A sealed ball bearing, 30 x 62 x 16, sits in the front casting of a servo motor, and this part must hold its outer ring against the shoulder in front. Datum is the bearing's rear face. The casting's 62 mm bore runs on 2.25 mm past it and ends in a flat face, 75 across with a pad at each screw and clear to 92. Four M5 screws come through that casting from the front, 38 from the axis at quarter turns. They are tightened to 3 N m, about 3 kN each, and their tips reach 11.5 past the datum. Touch only the outer ring, outside 54 mm diameter. A 62 mm ring on the shaft turns from 15 mm behind the datum onward. The space is warm and dry. We build 2,000 motors a year.

All 12 kN should go into the bearing, so the cap must touch the ring before it touches the casting. A pilot 2.5 mm long enters the 2.25 mm of free bore and leaves a 0.25 gap under the flange. The pilot is 61.9 across, an easy fit in the bore. The 55 mm hole clears the inner ring and the seal, and the ring sees 12,000 N over about 540 mm², or 22 MPa. The flange is 88 across and 6 thick, tapped right through, so each M5 screw has 6 mm of thread and no nuts are needed beside the turning shaft. It is turned from S355 tube, which saves boring out the middle, and zinc plated.

The part in CadQuery (millimetres):

```python
"""Bearing cap. Its pilot enters the seat and draws the front bearing's outer ring against the shoulder, with 3 N m on each screw"""

import cadquery as cq

LEAD_IN = 0.5
CAP_SCREW = 5
CAP_SCREW_R = 38
BEARING_CAP_D = 88
BEARING_CAP_T = 6
ABUTMENT_D = 55
PILOT_L, PILOT_PLAY = 2.5, 0.1          # the bearing cap enters the seat
FRONT_BEARING = (30, 62, 16)

PILOT_D = FRONT_BEARING[1] - PILOT_PLAY

result = (
    cq.Workplane("XY")
    .circle(PILOT_D / 2)
    .extrude(PILOT_L)
    .faces("<Z")
    .chamfer(LEAD_IN)
    .union(cq.Workplane("XY", origin=(0, 0, PILOT_L)).circle(BEARING_CAP_D / 2).extrude(BEARING_CAP_T))
    .cut(cq.Workplane("XY").circle(ABUTMENT_D / 2).extrude(PILOT_L + BEARING_CAP_T))
    .cut(
        cq.Workplane("XY")
        .polarArray(CAP_SCREW_R, 0, 360, 4)
        .circle(CAP_SCREW / 2)
        .extrude(PILOT_L + BEARING_CAP_T)
    )
)
```
